Tile adhesive has to get from a pump at the back of a machine to a fitting in its front wall. 200 a year.

Axes: X back from the wall's inner face, Y across from the machine's centre, Z up from the floor plate.
- Pump socket: mouth at X 394, Y 121, Z 50, facing forward, 25 mm deep.
- Wall fitting: mouth at X 0, Y -300, Z 32, facing back, 20 mm deep.
- Both grip a 38 mm outside diameter with a compression ring.
- Two electrical boxes are in the way: one at X 21 to 77, Y -33 to 123, the other at X 166 to 222, Y -118 to 38.
- A 7 mm wheel cable comes up through the floor plate at X 140, Y -215.
- 12 l/min of thick mortar at 4 bar; a relief valve opens at 6 bar.
- It is flushed with water after each shift, so no pockets where mortar could set.

Both sockets face along X but lie 421 mm apart across the machine, so the line needs two opposite bends. One bent tube does this without joints or elbows in which mortar would set.

It is 304, 38 x 2 mm, with a 34 mm bore. At 12 l/min the mortar moves at 0.22 m/s. At 6 bar the wall sees 0.6 × 38 / 4 = 5.7 MPa, so the 2 mm are there for bending and for the compression rings rather than for pressure.

The crossing runs at X 112, between the two boxes, with 16 mm to the front one and 35 mm to the other. It passes the wheel cable at 5.5 mm; midway between the boxes it would run into it. The bends have a centreline radius of 80 mm, just over twice the diameter, and lie in one plane, so the tube is simply turned over between them. The straight ends, 227 and 52 mm, are longer than the sockets, so the rings grip round tube. The crossing falls 18 mm toward the wall fitting.

The part in build123d (millimetres):

```python
"""Feed pipe, in the machine's own coordinates: x = X + 6, y = Y and z = Z + 430, where X, Y and Z are the brief's."""

from types import SimpleNamespace as Sizes
from build123d import *

TANK = Sizes(x=(625, 1072), y=(70, 345), top=1000, slope=55, bottom=530, throat=15, sump=172, t=2, rim=10, rim_t=3, lap=5, foam=10, gasket=7, lid_t=1.5, lid_slot=(90, 24), skirt=11, ear=30, ear_t=3, ear_long=160, ear_screws=(-55, 55))
PUMP = Sizes(y=(TANK.y[0] + TANK.sump) / 2, z=480, outlet=400, casing=585, end=1112, mouth=TANK.bottom - TANK.rim_t - TANK.gasket, trough=80, screw=74, pitch=70, feet=((500, -48), (500, 48), (885, 68)))
PIPE = Sizes(d=38, wall=2, r=80, cross_x=118, out=(-300, 462), nose=-14)
CUT = Mode.SUBTRACT
FEED_PATH = [(PUMP.outlet + 25, PUMP.y, PUMP.z), (PIPE.cross_x, PUMP.y, PUMP.z), (PIPE.cross_x, *PIPE.out), (PIPE.nose, *PIPE.out)]

with BuildPart() as part:
    with BuildLine():
        FilletPolyline(*FEED_PATH, radius=PIPE.r)
    with BuildSketch(Plane(FEED_PATH[0], z_dir=(-1, 0, 0))):
        Circle(PIPE.d / 2)
        Circle(PIPE.d / 2 - PIPE.wall, mode=CUT)
    sweep()

result = part.part
```
